- Turns a feed screw's rotation into the travel of a slide in a portable measuring instrument.
- Screw: stainless, M4 x 0.5, up to 120 rpm in both directions, lightly greased.
- The slide is driven by a ⌀2.5 pin fixed in it. The pin stands square to the screw and points at its axis, with its tip 2.2 mm from the axis.
- The pin must also keep this part from turning, yet the screw's run-out must not push the slide sideways.
- Force along the screw: 3 N in use, 60 N when the slide meets a stop.
- Room: 4.8 mm around the screw's axis, and 4.4 mm to each side of the pin's axis.
- Quantity: 1,500 a year.

A greased stainless screw runs well in brass, and C360 cuts a clean fine thread, so the nut is turned from C360 bar. It is 8 mm in diameter and 8 mm long, inside the room on every side. That length holds 16 turns of the 0.5 mm thread.

One cross hole, reamed to ⌀2.53, takes the pin with 0.03 mm of play. The pin pulls the nut along and stops it turning, but the nut can slide along the pin and tilt about it, so run-out along the pin isn't forced on the slide. Across the pin only the play gives way. The hole runs from one side into the thread only.

Less its chamfer, the pin bears over about 1.5 mm of wall. At 60 N that is 60/(2.5 × 1.5) = 16 MPa, low for brass. The thread is tapped after the cross hole, so no burr stays in it. Both ends have 0.3 mm chamfers.

The model, in CadQuery:

```python
"""Feed nut."""

import cadquery as cq

FEED_D = 4
NUT_D, NUT_L, NUT_EDGE = 8, 8, 0.3  # feed nut
LINK_PIN_D = 2.5
LINK_PLAY = 0.03

link_bore = cq.Workplane("XZ").circle((LINK_PIN_D + LINK_PLAY) / 2).extrude(NUT_D)

nut = (
    cq.Workplane("YZ", origin=(-NUT_L / 2, 0, 0))
    .circle(NUT_D / 2)
    .extrude(NUT_L)
    .edges("%CIRCLE")
    .chamfer(NUT_EDGE)
    .faces(">X")
    .workplane(origin=(0, 0, 0))
    .hole(FEED_D)
    .cut(link_bore)
)

result = nut
```
